- Closes a grinder's bowl against flour dust, and is also what the machine is lifted by.
- Datum: the lid's lower rim.
- Bowl: its neck is 195.6 mm across at the rim and tapers to a lip of 186 mm, 28.5 mm up.
- Gasket: soft ring, 197 mm outside when fitted and 10 mm thick, its upper outer corner rounded to 8.5 mm. It must be held with its lower face 26.5 mm up, so that the latches pull the lid down by 2 mm once the lip touches; gasket, lid and bowl share this as they give.
- Two latch bodies, opposite each other, are joined to the outside from 7 to 29.5 mm up. They fit a 200 mm diameter. Each presses down with 290 N, 10 mm outside the wall.
- Handle: two M4 screws from inside, 144 mm apart, on feet 12 mm long; 115 N upward.
- Food contact. 4,000 a year.

Only two latches press, so the lid itself has to carry their force round to the places between them. That settles the thickness: 1.5 mm of 304 stainless. Stiffness goes with the cube, and 1 mm would keep only 30% of it.

The lid is 200 mm across and 38 mm high, deep drawn from a disc. The inside of its top lies 36.5 mm up and sets the gasket's face at the asked height. The outer corner radius of 10 mm gives 8.5 mm inside, which matches the gasket and also suits drawing. The skirt is 197 mm inside and clears the bowl's neck by 0.7 mm.

The middle is sunk by 2.5 mm, which stiffens the large flat. The slope ends at about 66 mm radius, so the handle's feet, from 67.5 to 79.5 mm, stand on a flat ring. Two 4.5 mm holes take its screws; they are pierced after drawing, so they stay true.

The model, in CadQuery:

```python
"""Lid."""

import math

import cadquery as cq

BOWL_R = 100
LID_T = 1.5  # stiff enough to press the gasket midway between the latches
LID_H, LID_CORNER, DISH_R, DISH_DEPTH = 38, 10, 58, 2.5
HANDLE_X = 72


def cup(outside, inside):
    """A drawn shell, from its outside and inside lines and the radii at their corners."""
    points = outside[0] + inside[0][::-1]
    profile = cq.Sketch().polygon(points + points[:1])
    for line, radii in (outside, inside):
        for (x, z), r in zip(line[1:-1], radii):
            corner = cq.selectors.NearestToPointSelector((x, z, 0))
            profile = profile.reset().vertices(corner).fillet(r)
    return (
        cq.Workplane("XZ")
        .placeSketch(profile.reset())
        .revolve(360, (0, 0, 0), (0, 1, 0))
    )


def lid_line(t=0):
    """The lid's line at depth t in the sheet, from the sunk centre to the rim, and its radii."""
    shift = t * math.tan(math.atan2(DISH_DEPTH, 7) / 2)
    top, rim = LID_H - t, BOWL_R - t
    points = [
        (0, top - DISH_DEPTH),
        (DISH_R + shift, top - DISH_DEPTH),
        (DISH_R + 7 + shift, top),
        (rim, top),
        (rim, 0),
    ]
    return points, [8 + t, 8 - t, LID_CORNER - t]


lid = (
    cup(lid_line(), lid_line(LID_T))
    .copyWorkplane(cq.Workplane("XY", origin=(0, 0, LID_H)))
    .rarray(2 * HANDLE_X, 1, 2, 1)
    .hole(4.5)
)

result = lid
```
